Two computers, a depth camera and a wireless stop receiver stand at the front of a robot's torso and need a cover. Datum: the front faces of the two side frames, x = 0; y = 0 is the middle, and z counts up from the waist.

- Side frames: faces from y ±78 to ±88, z 62 to 336. M3 threads, 7 deep, at y ±83, z 112, 210 and 308.
- The equipment reaches x 33 within y ±56; cables reach x 26 at y ±73.
- Camera: centred at z 284, its face at x 30, its outermost lens 32 off the middle. At its face it needs an opening at least 80 × 18; further out, the opening must widen with its view.
- The lower computer, z 104 to 188, gives off up to 60 W and has a fan. The upper one, z 190 to 250, gives off up to 25 W and has a fan too.
- The receiver's aerial is inside, so radio must pass.
- Expect knocks and light falls against the gantry's sling.
- 50 a year.

Radio has to pass, which rules out metal, and 50 a year are too few for a mould of this size. The cover is printed in a tough black resin, as common ones crack under knocks, with a 2.5 mm wall.

It spans the frames' full width, ±88, from z 86 to 334, and is up to 53 deep. Its section is much fuller than an ellipse, so there is room for the cables at the corners as well as for the computers in the middle. The top rolls back to the frames in a rounded brow.

Six lugs, 13 across, stand on the frames' faces. The screw heads sit 4 mm off the frame. A closed well round each would leave only 1.5 mm of wall at the cover's edge, so beyond 8 mm the wells are open to the side, and the driver has free access.

Five slots, 60 × 3, lie in front of each computer. The lower one's alone wouldn't do for both: with the air inside 20 K warmer than outside, the draught from them up to the camera's opening is about 0.24 l/s, which carries off 6 W, not the upper one's 25 W. So the upper one has its own, z 205 to 244. Its fan has to move 1 l/s through their 900 mm², at only 1.2 m/s. A run of both computers at full load, with the cover on, must still show that they stay cool enough.

The camera looks out through an opening 116 wide and 30 high, with corners of radius 5. It lies 20 mm in front of the camera's face, so one of 90 × 21 would leave the outermost lens only 33° to its side and 28° up and down, where depth cameras of this size commonly see 43° and 29°. This one leaves it over 50° and 35°.

CAD program (CadQuery, mm):

```python
"""Chest cover. The side frames' front faces are at x = 50 here."""

import math
import cadquery as cq

SUNK = 4
HALF, SIDE, DEPTH = 78, 10, 50
COVER_SCREWS = (112, 210, 308)
WALL = 2.5
FRONT = [(86, 88, 45), (180, 88, 53), (250, 88, 53), (334, 88, 51)]
FULL, EDGE, BROW = 4, 8, 60
VENTS = (5, 9, 3, 60)
LUG, WELL, RIM = 13, 7, 8
VIEW = (116, 30, 5)  # view: width, height and corner radius of the camera's opening
CAMERA_Z = 284


def section(x, half, deep, mid, slope):
    """The outline across X at x: half wide to each side at height mid, up to deep high. The sides lean in from mid by slope, the draft."""
    high = deep - mid
    lean = min(slope * high, 0.6 * half)
    fine = []
    for k in range(401):
        t = k * math.pi / 400
        r = abs(math.sin(t)) ** (2 / FULL) if 0 < k < 400 else 0
        y = (half - lean * r) * math.copysign(abs(math.cos(t)) ** (2 / FULL), math.cos(t))
        fine.append(cq.Vector(x, y, mid + high * r))
    run = [0]
    for a, b in zip(fine, fine[1:]):
        run.append(run[-1] + (b - a).Length)
    points = [fine[0]]
    for k in range(1, 12):
        s = run[-1] * k / 12
        i = sum(r <= s for r in run) - 1
        points.append(fine[i] + (fine[i + 1] - fine[i]) * ((s - run[i]) / (run[i + 1] - run[i])))
    points.append(fine[-1])
    ways = [cq.Vector(0, -lean, way * high).normalized() * (run[-1] / 12) for way in (1, -1)]
    arch = cq.Edge.makeSpline(points, tangents=ways, parameters=list(range(13)), scale=False)
    base = cq.Edge.makeLine(cq.Vector(x, -half, mid), cq.Vector(x, half, mid))
    return cq.Wire.assembleEdges([arch, base])


def closing(row, depth, how):
    """Rows that close the end row over depth: a barrel about "y", or "flat" with an edge of that radius."""
    x, half, deep = row
    out = []
    for f in (0.12, 0.2, 0.3, 0.4, 0.5, 0.6, 0.7, 0.8, 0.87, 0.93, 0.97, 0.99, 1):
        along = x + depth * (1 - math.sqrt(1 - f * f))
        edge = abs(depth) * (1 - f)
        out.append((along, half - edge, deep - edge) if how == "flat" else (along, half, deep * f))
    return out


def even(rows):
    """Rows at even steps, on curves that pass through the given ones and never overshoot them: a loft through uneven sections bulges."""
    steps = [math.hypot(b[0] - a[0], max(abs(b[1] - a[1]), abs(b[2] - a[2]))) for a, b in zip(rows, rows[1:])]
    rates = [[(v - u) / h for u, v in zip(a, b)] for a, b, h in zip(rows, rows[1:], steps)]
    slopes = [rates[0], *([2 * p * q / (p + q) if p * q > 0 else 0 for p, q in zip(a, b)] for a, b in zip(rates, rates[1:])), rates[-1]]
    out, count = [], min(max(round(sum(steps) / 15), 20), 40)
    for i in range(count):
        s, k = i * sum(steps) / (count - 1), 0
        while k < len(steps) - 1 and s > steps[k]:
            s, k = s - steps[k], k + 1
        t, h = s / steps[k], steps[k]
        out.append(tuple(
            (1 + 2 * t) * (1 - t) ** 2 * a + t * (1 - t) ** 2 * h * p + t * t * (3 - 2 * t) * b + t * t * (t - 1) * h * q
            for a, b, p, q in zip(rows[k], rows[k + 1], slopes[k], slopes[k + 1])
        ))
    return out


def laid(rows, wall):
    if wall:
        def slope(k, i):
            a, b = rows[max(k - 1, 0)], rows[min(k + 1, len(rows) - 1)]
            return (b[i] - a[i]) / (b[0] - a[0])

        rows = [(r[0], *(r[i] - wall * math.hypot(1, slope(k, i)) for i in (1, 2))) for k, r in enumerate(rows)]
    first = (rows[0][0] + wall, *rows[0][1:])
    last = (rows[-1][0] - wall, *rows[-1][1:])
    bottom = closing(first, max(EDGE - wall, 1), "flat")
    brow = closing(last, -max(BROW - wall, 1), "y")
    return even([*bottom, *rows[1:-1], *brow[::-1]])


def body(rows, wall=0.0, draft=1.5):
    """A smooth half solid up the chest through rows (z, half width, depth).
    With wall: the room inside, which reaches 1 past the open side, so that a half shell is the one less the other."""
    rows = laid(rows, wall)
    mid = -1 if wall else 0
    wires = []
    for k, r in enumerate(rows):
        a, b = rows[max(k - 1, 0)], rows[min(k + 1, len(rows) - 1)]
        steep = min(math.hypot(1, abs(b[1] - a[1]) / (b[0] - a[0])), 4)
        wires.append(section(*r, mid, math.tan(math.radians(draft)) * steep))
    at = cq.Plane(origin=(DEPTH, 0, 0), xDir=(0, 0, 1), normal=(1, 0, 0))
    return cq.Workplane(obj=cq.Solid.makeLoft(wires).moved(cq.Location(at)))


def cover_plane(x=0):
    """The front view on the chest, x off the side frames."""
    return cq.Workplane("YZ", origin=(DEPTH + x, 0, 0))


def torso_shell():
    """The skin in front, with lugs that sit on the side frames' edges. Past the rim, the screws' wells are open to the side."""
    points = [(k * (HALF + SIDE / 2), z) for z in COVER_SCREWS for k in (1, -1)]
    lugs = cover_plane(-2).pushPoints(points).circle(LUG / 2).extrude(82)
    inside = body(FRONT, WALL).cut(lugs)
    wells = cover_plane(SUNK).pushPoints(points).circle(WELL / 2).extrude(RIM - SUNK)
    holes = cover_plane(-2).pushPoints(points).circle(3.5 / 2).extrude(SUNK + 2)
    sides = (
        cover_plane(RIM)
        .pushPoints([(y + math.copysign(WELL / 2, y), z) for y, z in points])
        .slot2D(2 * WELL, WELL)
        .extrude(80 - RIM)
    )
    return body(FRONT).cut(inside).cut(holes).cut(wells).cut(sides)


def vents(z0):
    count, pitch, high, width = VENTS
    return (
        cover_plane(1)
        .pushPoints([(0, z0 + n * pitch + high / 2) for n in range(count)])
        .rect(width, high)
        .extrude(79)
        .edges("|X")
        .fillet(high / 2 - 0.1)
    )


width, height, corner = VIEW
view = cover_plane(1).center(0, CAMERA_Z).rect(width, height).extrude(79).edges("|X").fillet(corner)

result = (
    torso_shell()
    .cut(vents(108))  # for the lower computer
    .cut(vents(205))  # and the upper one
    .cut(view)
)
```
